Each stud joins one winding lead of a motor to its supply, and 36,000 are needed a year. It is moulded into a thermoset board whose face lies 2 mm below the lugs' seat, the datum; at least 5 mm of the board's 18 mm must remain beneath the metal. Above the datum an M6 thread takes, in turn, a 0.8 mm lug, a washer of 1.6, a nut of 5.2, a 1.5 mm link, a supply lug of about 1, two more washers of 1.6 and a second nut. It carries 21 A and 3 N m of tightening, and must neither turn nor lift in the board. The air may be damp.

The stack adds up to 18.5 mm, so the thread stands 22 above the seat. That leaves 3.5 to spare, enough for one more link where two overlap.

Brass conducts well and doesn't rust under the lugs. At this number I cold head it: the shank is extruded and the collar upset in a hexagonal die, then thread and groove are rolled, with no chips.

The collar does two jobs. Its top is the seat, and its hexagon, 10 across flats and 7.5 high, has 5.5 mm sunk in the board, where the flats stop it turning. Below it a 7 mm shank runs to 14 mm under the seat, which leaves 6 mm of board beneath. A groove 2.5 wide and 0.5 deep in that shank fills with moulding material and stops it lifting. Being rolled, the groove needs no undercut in the heading die.

The part in build123d (millimetres):

```python
"""Terminal stud. The lugs seat on its collar at z = 0; collar and groove lock it in the board."""

from build123d import *

STANDING = (Align.CENTER, Align.CENTER, Align.MIN)
STUD_L = 22
STUD_COLLAR = 7.5
ANCHOR_R, ANCHOR_NECK_R, ANCHOR_L, ANCHOR_GROOVE = 3.5, 3, 14, (-11.5, -9)
HEXAGON = {5: (8, 3.5, 4.7), 6: (10, 4, 5.2), 10: (16, 6.4, 8.4)}


def outline(*corners):
    """A face from corners (u, v), or (u, v, radius) where they are rounded."""
    with BuildSketch() as sketch:
        Polygon(*[c[:2] for c in corners], align=None)
        for u, v, radius in [c for c in corners if len(c) == 3]:
            fillet(sketch.vertices().sort_by_distance((u, v, 0))[0], radius)
    face = sketch.face()
    return face if face.normal_at().Z > 0 else -face


def revolved(*corners):
    """A solid of revolution about z from corners (r, z)."""
    with BuildPart() as body:
        with BuildSketch(Plane.XZ):
            add(outline(*corners))
        revolve(axis=Axis.Z)
    return body.part


with BuildPart() as stud:
    Cylinder(6 / 2, STUD_L, align=STANDING)
    with BuildSketch():
        RegularPolygon(HEXAGON[6][0] / 2, 6, major_radius=False)
    extrude(amount=-STUD_COLLAR)
    add(revolved((0, 0), (ANCHOR_R, 0), (ANCHOR_R, ANCHOR_GROOVE[1]), (ANCHOR_NECK_R, ANCHOR_GROOVE[1]), (ANCHOR_NECK_R, ANCHOR_GROOVE[0]),
                 (ANCHOR_R, ANCHOR_GROOVE[0]), (ANCHOR_R, -ANCHOR_L), (0, -ANCHOR_L)))

result = stud.part
```
